This is the spring contact for one pin of a Schuko outlet; a power strip has twenty, so 200,000 a year are needed. Datum: pin axis and pocket floor; x runs along the strip.

- Pins: 4.8 mm, and 4 mm on Europlugs. Each jaw should press a 4.8 mm pin with 5 to 12 N.
- Current: 16 A.
- Pocket: x −11.8 to 3.6, y ±4.7, 6.6 mm high.
- Slot in the floor: x −11.7 to −10.7, 5.3 mm wide.
- Bus: 2.4 mm copper wire along x, directly behind the pin, axis 3.1 mm behind the floor. The contact must hold it before soldering.
- Earthed metal lies 8.5 mm behind the floor; keep 3 mm from it.
- Pins may arrive slightly off centre.

Spring-hard phosphor bronze, 0.6 mm thick, conducts well enough and keeps its force. The strip is blanked, formed on a multi-slide and tinned for soldering.

Two arms, 4.5 mm high, start from a common base 11 mm from the pin and end in Vs. Each V touches a round pin on two flanks and centres it. Left free, the Vs would fit a 3.1 mm pin. A 4.8 mm pin opens them nearly twice as far as a 4 mm one, for an estimated 11 N and 6 N per jaw. At the base that is 11 N × 11 mm / 0.27 mm³ = 450 MPa, which only spring-hard strip bears.

Free, the Vs sit 0.3 mm toward the base; opening carries them onto the pin's axis. Four small flares guide the pin in.

A 5 mm wide tag drops through the slot and ends 5.5 mm behind the floor. The bus threads through its 2.7 mm hole. Bends have inside radii of two thicknesses.

The part in CadQuery (millimetres):

```python
"""Schuko contact: two arms, whose flares lead the pin in, and a tag through which the bus is threaded.

x = 0 is the middle of the free Vs, 0.3 mm from the pin's axis toward the base; z = 0 is the outlet's face, 35.3 mm in front of the pocket floor.
"""

import math
import cadquery as cq

FLOAT = 0.3  # room round the buses where they are threaded
SHUTTER_BACK = -26.4
ROCK = 1.2
RAIL_TOP = SHUTTER_BACK - 0.1
TRAY_FLOOR = RAIL_TOP - ROCK
CARRIER_TOP = TRAY_FLOOR - 1
POCKET_FLOOR = -35.3
CARRIER_BACK = -36.5
BUS_D = 2.4
SCHUKO_BUS_Z = CARRIER_BACK - 1.9
LEAF = 0.6
LOOP_W = 5
LEAF_R = 2 * LEAF
GRIP_D = 3.1
VEE_ANGLE = 30
VEE_FLANKS = (-3.6, 2.65)
CLIP_BASE = (5.3, -11)
CLIP_H = 4.5
FLARE_W, FLARE_L, FLARE_ANGLE, FLARE_AT = 1.7, 1.7, 35, 1.8
VEE_COS, VEE_SIN = math.cos(math.radians(VEE_ANGLE)), math.sin(math.radians(VEE_ANGLE))
CLIP_JAW = [CLIP_BASE, *[((GRIP_D + LEAF) / 2 / VEE_COS - abs(along) * VEE_SIN, along * VEE_COS) for along in (VEE_FLANKS[0], 0, VEE_FLANKS[1])]]
CLIP_TOP = CARRIER_TOP - 0.1
FLARE_Z = POCKET_FLOOR + CLIP_H + (LEAF_R + LEAF / 2) * math.tan(math.radians(FLARE_ANGLE / 2))
FLARE = [(0, POCKET_FLOOR), (0, FLARE_Z), (FLARE_L * math.sin(math.radians(FLARE_ANGLE)), FLARE_Z + FLARE_L * math.cos(math.radians(FLARE_ANGLE)))]
TAG_END = SCHUKO_BUS_Z - 2.4
TAG_HOLE = BUS_D + FLOAT


def mirrored(half):
    return [(-a, b) for a, b in reversed(half)] + half


def bent(points, plane, width, t=LEAF, r=LEAF_R):
    """A strip whose middle line is bent at each of the points."""
    points = [cq.Vector(*p) for p in points]

    def left(d):
        return cq.Vector(-d.y, d.x) * (t / 2)

    start = points[0] + left((points[1] - points[0]).normalized())
    outline = plane.moveTo(start.x, start.y)
    # up the left side of the middle line, then back down the other
    for path in (points, points[::-1]):
        ways = [(b - a).normalized() for a, b in zip(path, path[1:])]
        for corner, u, v in zip(path[1:-1], ways, ways[1:]):
            setback = (r + t / 2) * math.tan(math.acos(u.dot(v)) / 2)
            p = corner - u * setback + left(u)
            q = corner + v * setback + left(v)
            outline = outline.lineTo(p.x, p.y).tangentArcPoint((q.x, q.y), relative=False)
        p, q = path[-1] + left(ways[-1]), path[-1] - left(ways[-1])
        outline = outline.lineTo(p.x, p.y).lineTo(q.x, q.y)
    return outline.close().extrude(width / 2, both=True)


base = CLIP_BASE[1]
flares = (
    bent(FLARE, cq.Workplane("XZ"), FLARE_W)
    .translate((0, -FLARE_AT, 0))
    .rotate((0, 0, 0), (0, 0, 1), 90 - VEE_ANGLE)
    .translate((CLIP_JAW[2][1], CLIP_JAW[2][0], 0))
    .mirror("YZ", union=True)
    .mirror("XZ", union=True)
)
jaws = bent(mirrored(CLIP_JAW), cq.Workplane("YX", origin=(0, 0, POCKET_FLOOR + CLIP_H / 2)), CLIP_H)
tag = cq.Workplane("XY", origin=(base, 0, TAG_END)).box(LEAF, LOOP_W, CLIP_TOP - TAG_END, centered=(True, True, False))
hole = cq.Workplane("YZ", origin=(base, 0, SCHUKO_BUS_Z)).circle(TAG_HOLE / 2).extrude(LEAF, both=True)

result = jaws.union(flares).union(tag).cut(hole)
```
